Small caps are wanted to close the ends of the hinge pins in a prosthetic finger, so that a pin can't creep out and no hard edge touches the next finger.

Each cap sits in a round recess in a hard plastic cheek. Heights are from the recess floor:
- bore 6.4 mm, widened to 7.2 mm over the lowest 0.7 mm, then tapering back by 1.1;
- from 1.3 the bore opens out, to 9 mm at the cheek's face at 1.8;
- a boss in the middle, 5 mm across at its foot and 3.6 mm at its top, 1.35 high, with the 2 mm pin's end 0.05 below the top.

The cap may stand at most 2.5 mm out of the cheek. The pin pushes on it only lightly, since the cheeks carry the hinge load. Sweat and washing. One finger takes four, so 400 a year; soft plastic can't be printed here.

The cap must squeeze through a 6.4 mm bore and spread again behind it, so it is TPU. It is round and parts at the rim of its head, which lets a printed mould of two plates form it.

A bead 7.2 mm across at the foot locks in the widened part of the recess. Above it the stem is 6.8 mm, 0.2 mm tight on the radius, so the cap doesn't rattle. It is warmed and pressed in.

The underside is hollow to fit over the boss. The hollow's top rests at 1.35 mm, level with the boss, so the pin can move only 0.05 mm before it meets 1.75 mm of solid material.

The head is 8.9 mm across and fills the countersink. Its soft rim stands 0.4 mm proud of the cheek and runs into a low dome, 1.3 mm proud in the middle.

The part in build123d (millimetres):

```python
"""Hinge plug. Along z, from the floor of its seat; the top of its hollow traps the pin."""

from build123d import *

PIN_LENGTH = 16
CHEEK_X = 8.5
SOFT_PLAY = 0.05  # between a soft piece and its seat
SOFT_GRIP = 0.2  # on the radius, by which the stem is tight
PLUG_BORE = 6.4
PLUG_FLOOR = 6.7  # from the middle of the pin's length, as is the cheek's face
BOSS_R, BOSS_FOOT_R = 1.8, 2.5  # a boss on that floor carries the end of the pin, and the plug is hollow over it
PLUG_BEAD, PLUG_BEAD_LENGTH = 0.4, 0.7  # a bead on the stem locks in a groove of the seat
PLUG_HEAD_R = 4.5
PLUG_SEAT = 0.5
PLUG_CROWN, PLUG_RIM = 1.3, 0.4
BOSS_X = PIN_LENGTH / 2 + SOFT_PLAY
PLUG_BEAD_R = PLUG_BORE / 2 + PLUG_BEAD
PLUG_HEAD_Z = CHEEK_X - PLUG_FLOOR

stem, rim, hollow = PLUG_BORE / 2 + SOFT_GRIP, PLUG_HEAD_R - SOFT_PLAY, BOSS_X - PLUG_FLOOR
with BuildPart() as plug:
    with BuildSketch(Plane.XZ):
        with BuildLine():
            side = Polyline((0, PLUG_HEAD_Z + PLUG_CROWN), (0, hollow), (BOSS_R + SOFT_PLAY, hollow), (BOSS_FOOT_R + SOFT_PLAY, 0),
                            (PLUG_BORE / 2 - SOFT_GRIP, 0), (PLUG_BEAD_R, PLUG_BEAD_LENGTH), (stem, PLUG_BEAD_LENGTH + PLUG_BEAD - SOFT_GRIP),
                            (stem, PLUG_HEAD_Z - PLUG_SEAT + 2 * SOFT_PLAY), (rim, PLUG_HEAD_Z), (rim, PLUG_HEAD_Z + PLUG_RIM))
            TangentArc(side @ 0, side @ 1, tangent=(1, 0))
        make_face()
    revolve(axis=Axis.Z)

result = plug.part
```
